- Spacer that holds an armour plate off a toy robot's forearm, and is seen between the two.
- Datum: a round seat in the forearm, 7.3 mm across, at height 0. Its floor is 2.6 mm thick and has a 2.4 mm hole.
- A 2.2 mm screw, 10 mm long, comes up through this hole into a boss on the armour. The boss is 4.6 mm across at its end, widens to 4.7 mm, and ends at height 1.5 mm.
- The armour's rim is at height 5.4 mm; its underside over the post is at 8.2 mm or more.
- The boss must not be visible, and the screw must clamp armour and forearm firmly.
- Knocks from another robot's fists, and drops from 0.9 m.
- Two per robot, 200,000 a year.

The screw has to clamp through this part, and the boss has to disappear in it, so it becomes a cup with a hole in its floor.

The floor is 1.5 mm thick and fills the space between seat and boss. The screw squeezes it there and still has 10 − 2.6 − 1.5 = 5.9 mm of thread in the boss.

The wall hides the boss and steadies it against sideways knocks. It is about 1 mm thick, between an outside of 7 mm and a bore of 4.8 to 5 mm that clears the boss by about 0.1 mm.

I make it 6.9 mm high. The top then lies 1.5 mm above the armour's rim, out of sight, and stays at least 1.3 mm under the plate, so only the floor carries the clamping force.

It is ABS, injection moulded. Both outside and bore widen toward the open end, where the mould parts, so a plain two-part tool releases it.

CAD program (CadQuery, mm):

```python
"""Armour post."""

import cadquery as cq

ARMOUR_SEAT = 20.6
ARMOUR_Z = 26
POST_D = 7

r, high = POST_D / 2, ARMOUR_Z + 1.5 - ARMOUR_SEAT
post = (
    cq.Workplane("XZ")
    .polyline([(1.2, 0), (r - 0.1, 0), (r, high), (2.48, high), (2.4, 1.5), (1.2, 1.5)])
    .close()
    .revolve(360, (0, 0, 0), (0, 1, 0))
)

result = post
```
